Two ball bearings, 28 mm outside, stand in a bored holder and have to be clamped by their outer rings, against a rearward thrust of up to 1,200 N. Behind the rear bearing's face the holder has an M32 x 1 internal thread that runs from 1.5 to 6 mm; the outer ring's face begins at 22.9 mm diameter. Inside it a locknut, 22 mm in diameter and 5.4 mm long, turns with the shaft at up to 2,250 rpm, and a pulley's hub begins 9.6 mm behind the bearing. One is needed in each of 4,000 actuators a year.

This is a threaded ring that may touch only the outer ring, turned from 6061-T6.

Its bore of 23 mm clears the turning locknut by 0.5 mm a side. A nose of 27.4 mm diameter and 1 mm length reaches past the start of the holder's thread and presses on the outer ring.

The ring is 6 mm long, flush with the end of the holder's thread and 3.6 mm short of the pulley. Between its end chamfers 3.6 mm of full thread engages; 1,200 N over half of that cylinder, π × 31 × 3.6 / 2 = 175 mm², is 6.8 MPa of shear, so aluminium is enough.

There is no room for a hexagon round the locknut, so two holes, 2 mm in diameter and 3 mm deep on a 27 mm circle, take a pin spanner from behind.

The model, in FreeCAD:

```python
"""Bearing stopper."""

import FreeCAD as App
import Part
from FreeCAD import Vector

bearing_d = 28
clamp_thread, clamp_l, clamp_bore, clamp_hole_d, clamp_hole_l, clamp_hole_pitch = 32, 6, 23, 2, 3, 27


def turned(*outline):
    """Half section (diameter, z) for a revolve about Z."""
    points = [Vector(d / 2, 0, z) for d, z in outline]
    return Part.Face(Part.makePolygon(points + points[:1]))


def thread_root(d):
    """Diameter at the small end of the chamfers of a thread of 1 mm pitch."""
    return d - 1.4


def stopper_outline():
    root = thread_root(clamp_thread)
    return [(bearing_d - 0.6, 0), (bearing_d - 0.6, 1), (root, 1), (clamp_thread, 1.7), (clamp_thread, clamp_l - 0.7), (root, clamp_l)]


half = turned(*stopper_outline(), (clamp_bore + 0.6, clamp_l), (clamp_bore, clamp_l - 0.3), (clamp_bore, 0))
stopper = half.revolve(Vector(0, 0, 0), Vector(0, 0, 1), 360)
for x in (clamp_hole_pitch / 2, -clamp_hole_pitch / 2):
    stopper = stopper.cut(Part.makeCylinder(clamp_hole_d / 2, clamp_hole_l, Vector(x, 0, clamp_l - clamp_hole_l)))

result = stopper
Part.show(result)
```
